A small toothed belt runs over an idler, and this piece holds the idler's pin and lets the fitter tension the belt. It sits under a 12 mm aluminium beam.

Take the pin's axis as datum. The pin has a foot 6.03 mm in diameter and 7.5 mm long, under a 7.5 mm collar that must seat on this piece. The pin passes up through a slot in the beam, 8.4 mm wide, and the belt's middle is 20 mm above the beam's underside. Two more slots, 3.4 mm wide, lie 15.5 mm to either side, across the belt. M3 screws come down through them and reach 8 mm below the beam. All slots allow 5 mm of travel along the belt.

A motor stands 15 mm from the axis along the belt, and the beam's edge is 33 mm away across it. The belt pulls the pin with up to about 88 N. We build 90 a year.

Belt pull tries to slide the piece and to tip it: 88 N at 20 mm is 1.76 N m. I mill a flat aluminium block 41 × 14 mm and 8 mm thick. Half its length along the belt is 7 mm, so tipping asks only about 250 N from the two screws, far below the 1 kN or so that each M3 clamps with. Friction at 0.15 then resists about 300 N of sliding, so no jack screw is needed.

The thickness is the pin's foot plus half a millimetre. The middle hole is reamed to 6 mm, and the 0.03 mm interference holds the pin after pressing, with its collar on the face.

The M3 threads go right through, so the screws use the full 8 mm and no loose nuts have to be held under the beam. At 14 mm wide, the block clears the motor at both ends of its travel.

The part in CadQuery (millimetres):

```python
"""Tension block."""

import cadquery as cq

TENSION_PITCH, TENSION_T = 15.5, 8

result = (
    cq.Workplane("XY")
    .box(2 * (TENSION_PITCH + 5), 14, TENSION_T, centered=(True, True, False))
    .translate((0, 0, -TENSION_T))
    .edges("|Z")
    .fillet(2)
    .cut(cq.Workplane("XY").circle(6 / 2).extrude(-TENSION_T))
    .cut(
        cq.Workplane("XY")
        .pushPoints([(-TENSION_PITCH, 0), (TENSION_PITCH, 0)])
        .circle(3 / 2)
        .extrude(-TENSION_T)
    )
)
```
